Three belt lifts in one robot each need a bracket hanging from a horizontal plate, three a year. Use the motor's axis as datum; the horizontal plate's underside is 20.2 mm above it and takes screws from above at 13 and 31 mm inboard. The 25 mm gearmotor, behind, has a 7 mm pilot and M3 threads 8.5 mm above and below its axis. A potentiometer sits 24 mm inboard and 19 mm down, with a 9.525 mm threaded bush 8 mm long and a 2.3 mm nut.

The belt runs 8 mm in front and pulls down with up to 50 N. On two lifts the part also carries an M3 rubber stop, 1 mm inboard and 17 mm down, and a cable duct on an M5 screw, 7 mm inboard and 40 mm down. On the third, a carriage must stop against it 50 mm down and 36 mm inboard.

One flat shape can do all three jobs, so I laser-cut three like plates from 4.76 mm aluminium and avoid a bend by tapping the top edge.

The plate is 50 mm wide and 70.2 mm high. Its lower edge lies 50 mm below the motor's axis, where it is the third lift's end stop. Thickness is held from both sides: the potentiometer's 8 mm bush must pass the plate and a 2.3 mm nut, 7.1 mm together, while an M3 thread in the edge still needs metal beside it. Here 0.9 mm remains on each side.

The belt runs 10.4 mm from the plate's middle, so 50 N tips it with 520 N mm. Prying over half the thickness, that puts about 110 N on each of the two edge screws, plus 25 N of direct pull, which is modest for M3. A 7.1 mm hole centres the motor on its pilot. The stop's hole is tapped and the duct's is plain.

The part in FreeCAD (millimetres):

```python
"""Motor plate, drawn flat and seen from the belt's side: x runs outboard, y up (BACK points to the top edge), z from mid-thickness; the motor's axis is at (57, 300)."""

import FreeCAD as App
import Part
from FreeCAD import Vector

BACK = Vector(0, 1, 0)
SIDES = (1, -1)  # above and below the motor's axis
PLATE = 4.76
PITCH = {2: 0.4, 2.5: 0.45, 3: 0.5, 4: 0.7, 5: 0.8}
CLEAR = {2: 2.4, 2.5: 2.9, 3: 3.4, 4: 4.5, 5: 5.5}
ROD_PLATE_TOP = 325
ROD_PLATE_UNDER = ROD_PLATE_TOP - PLATE
MOTOR_AT = (57, 300)
POT_AT = (33, 281)
BUFFER_AT = (56, 283)
DUCT_AT = (50, 260)
MOTOR_PLATE_X = (18, 68)
MOTOR_PLATE_LOW = 250
MOTOR_PLATE_SCREWS = (26, 44)
MOTOR_SCREW = 8.5
MOTOR_PILOT = 7


def drill(shape, d, places):
    holes = [Part.makeCylinder(d / 2, PLATE + 2, Vector(x, y, -PLATE / 2 - 1)) for x, y in places]
    return shape.cut(holes)


def tap(shape, d, depth, places):
    """A blind thread, with the tap drill's run-out and point under it."""
    core, floor = (d - PITCH[d]) / 2, -depth - 3 * PITCH[d]
    down = BACK * -1
    for place in places:
        thread = Part.makeCylinder(d / 2, depth, place, down)
        run_out = Part.makeCylinder(core, -floor, place, down)
        point = Part.makeCone(core, 0, 0.6 * core, place + BACK * floor, down)
        shape = shape.cut(thread.multiFuse([run_out, point]).removeSplitter())
    return shape


left, right = MOTOR_PLATE_X
plate = Part.makeBox(right - left, ROD_PLATE_UNDER - MOTOR_PLATE_LOW, PLATE, Vector(left, MOTOR_PLATE_LOW, -PLATE / 2))
low_corners = [
    e for e in plate.Edges
    if abs(e.CenterOfMass.y - MOTOR_PLATE_LOW) < 1e-4 and abs(e.CenterOfMass.z) < 1e-4
]
plate = plate.makeFillet(1, low_corners)
plate = drill(plate, MOTOR_PILOT + 0.1, [MOTOR_AT])
plate = drill(plate, 9.6, [POT_AT])
plate = drill(plate, CLEAR[3], [(MOTOR_AT[0], MOTOR_AT[1] + k * MOTOR_SCREW) for k in SIDES])
plate = drill(plate, CLEAR[5], [DUCT_AT])
plate = drill(plate, 3, [BUFFER_AT])
plate = tap(plate, 3, 7, [Vector(x, ROD_PLATE_UNDER, 0) for x in MOTOR_PLATE_SCREWS])

result = plate.removeSplitter()
Part.show(result)
```
